A small radio-controlled mower has a closed electrical bay in front of its open cutter space. This part divides the two. Heights are from the ground, x from the centre line, in mm.

- It is joined to two 3 mm side walls, inner faces 346 apart, and to a floor pan whose underside is at 45.
- The lid's foam seal rests on it at 208.9 and needs a level seat about 10 deep, towards the bay. Two M4 lid screws enter it at x ±157, height 201.
- A 60 mm fan blows into the bay at x −85, height 161: bore 57, screws on a 50 square.
- The air leaves below an equipment tray at 120. The outlet should exceed the fan's open ring of 1,800 mm².
- Cable glands sit at height 181: M12 at x ±155, M16 at 95 and 126, M20 at 60.
- Wet clippings fly on the cutter side.
- 500 a year.

The plate carries little load but has many openings, so it is laser-cut from 1.2 mm S235 and bent once. The bend turns the top edge into a 10 mm ledge, which seats the lid's foam and stiffens the long edge.

Two tabs on each side, 14 mm high, reach 3 mm into slots in the side walls. They set the plate's height and position before welding.

Fourteen slots of 50 × 4 mm in two groups let the air out. Together they open 2,750 mm², half as much again as the fan's ring. They end at height 114, below the tray, so the air has to pass down through the bay first.

The gland holes are 0.3 mm over thread size. At the lid screws, 1.2 mm of sheet would hold less than two M4 threads, so the holes are 5.4 mm, for clinch nuts. Powder coating protects the plate from wet grass.

The part in build123d (millimetres):

```python
"""Front bulkhead."""

from build123d import *

CLEAR = {3: 3.4, 4: 4.5, 5: 5.5, 6: 6.6, 8: 9}  # clearance holes
CLINCH = {4: (5.4, 7.9, 2), 5: (6.4, 8.7, 2), 6: (8.7, 11, 4)}  # self-clinching nuts: hole, body, height
HALF, WALL = 176, 3  # middle to the outside of a side wall; its thickness
INNER = HALF - WALL
SKIN, SKIN_R = 1.2, 2  # sheet of pans, bulkheads, covers and guard; inside bend radius
TOP = 212
FLOOR = 45
LIP_SCREW = 11
COVER_SCREW_X = 157
LEDGE = 10
GASKET = 1.9
TAB = 14
BULKHEAD_TABS = (62, 128)
RADIO_X, PLUS_X, MINUS_X, BLADE_LEAD_X, LIFT_LEAD_X, GLAND_Z = 155, 126, 95, 60, -155, 181  # where the leads pass the front bulkhead
GLAND_X = {12: (RADIO_X, LIFT_LEAD_X), 16: (PLUS_X, MINUS_X), 20: (BLADE_LEAD_X,)}
FAN_X, FAN_Z = -85, 161
FAN_BORE = 57
FAN_SCREWS = 50
VENT_X, VENT_Z, VENT, VENT_PITCH, VENT_ROWS = 125, 88, (50, 4), 8, 7  # outlet slots in the bulkhead, below the tray
SIDES = (1, -1)


def rounded(*corners):
    """An outline through corners (x, y) or (x, y, radius)."""
    with BuildSketch() as outline:
        Polygon(*[c[:2] for c in corners], align=None)
        for x, y, r in (c for c in corners if len(c) == 3):
            fillet(outline.vertices().sort_by_distance((x, y))[0], r)
    face = outline.face()
    return face if face.normal_at().Z > 0 else -face


def folded(points, t, r):
    """Section of a bent strip: one face runs through the points, the metal lies to its left, r is the inside radius."""
    face = [Vector(*p) for p in points]
    ways = [(b - a).normalized() for a, b in zip(face, face[1:])]
    lefts = [Vector(-w.Y, w.X) for w in ways]
    back = [p + (m + n) * (t / (1 + m.dot(n))) for p, m, n in zip(face, [lefts[0], *lefts], [*lefts, lefts[-1]])]
    radii = [((r + t,), (r,)) if a.cross(b).Z > 0 else ((r,), (r + t,)) for a, b in zip(ways, ways[1:])]
    radii = [((), ()), *radii, ((), ())]
    return rounded(*[(p.X, p.Y, *k[0]) for p, k in zip(face, radii)], *[(p.X, p.Y, *k[1]) for p, k in zip(back, radii)][::-1])


WALL_TOP = TOP - SKIN - GASKET  # the body is welded upside down on a table, so that walls and ledges are level
LID_SCREW_Z = TOP - LIP_SCREW


def bulkhead(top, screw_z, ways):
    """The flat of a bulkhead, in x and z; ways are the holes (x, z, diameter) of what passes through it."""
    with BuildSketch() as flat:
        with Locations((0, (FLOOR + top) / 2)):
            Rectangle(2 * INNER, top - FLOOR)
        with Locations(*[(0, z) for z in BULKHEAD_TABS]):
            Rectangle(2 * HALF, TAB)
        with Locations(*[(s * COVER_SCREW_X, screw_z) for s in SIDES]):
            Circle(CLINCH[4][0] / 2, mode=Mode.SUBTRACT)
        for x, z, d in ways:
            with Locations((x, z)):
                Circle(d / 2, mode=Mode.SUBTRACT)
    return flat.face()


FAN_CORNERS = [(i * FAN_SCREWS / 2, j * FAN_SCREWS / 2) for i in (-1, 1) for j in (-1, 1)]

knee = WALL_TOP - SKIN - SKIN_R - 0.5
ways = [(x, GLAND_Z, d + 0.3) for d, places in GLAND_X.items() for x in places]
ways += [(FAN_X, FAN_Z, FAN_BORE), *[(FAN_X + x, FAN_Z + z, CLEAR[5]) for x, z in FAN_CORNERS]]
with BuildPart() as plate:
    extrude(Plane.XZ * bulkhead(knee, LID_SCREW_Z, ways), SKIN)
    extrude(Plane.YZ * folded([(0, knee), (0, WALL_TOP), (-LEDGE, WALL_TOP)], SKIN, SKIN_R), INNER, both=True)
    with BuildSketch(Plane.XZ):
        with Locations((0, VENT_Z)):
            with GridLocations(2 * VENT_X, VENT_PITCH, 2, VENT_ROWS):
                SlotOverall(*VENT)
    extrude(amount=SKIN, mode=Mode.SUBTRACT)

result = plate.part
```
